A glass vessel hangs in a steel shelf by the clamp ring round its neck, and something soft must lie between the two. The glass is 96 mm in diameter, give or take 1 mm; the shelf's hole is 100 mm. The clamp's flat underside runs from 102 to 118 mm in diameter, 6 mm above the shelf, and a soft sleeve round the glass, 101 mm in outside diameter, stands on the part from above. The hanging vessel weighs about 4 kg, and in use the magnets of its stirrer pull it down with another 30 N. The part stays on the vessel through washing and through steam at 121 °C. Yearly need: 600.

Steel on steel would pass every knock to the glass, so the seat is silicone, which also stands repeated steam. A flat ring needs no mould: it is stamped from 6 mm sheet with a ring die, and the sheet's thickness fills the gap between clamp and shelf.

The bore is 94 mm, 1 mm under the smallest glass, so the ring is stretched slightly on every vessel and stays on when it is lifted out. A bore of 95.6 mm would grip glass of 96 mm, but on the smallest, 95 mm, it would be 0.6 mm loose and could slip down, or right off, while the vessel is out of the shelf for washing. The largest glass, 97 mm, stretches the ring by only 3%. Steam widens silicone by nearly 3% for a while, but there the vessel hangs in the shelf, which holds the ring.

The outside is 115 mm as stamped. On glass of 96 mm it grows to about 117 mm, and on the largest to just under 118 mm, which keeps the ring hidden under the clamp's flat. It rests on about 8 mm of shelf all round, and the sleeve above finds its full width. Between clamp and ring lie about 2,500 mm², so 40 N of weight and 30 N of magnetic pull make only 0.03 MPa, and the ring hardly sinks.

The model, in OpenSCAD:

```openscad
// Seat ring.

$fn = 192;

SEAT_D = 115;
SEAT_BORE = 94;  // 1 under the smallest glass, so the ring stays on
SEAT_T = 6;

eps = 0.01;

difference() {
    cylinder(d = SEAT_D, h = SEAT_T);
    translate([0, 0, -eps])
        cylinder(d = SEAT_BORE, h = SEAT_T + 2 * eps);
}
```
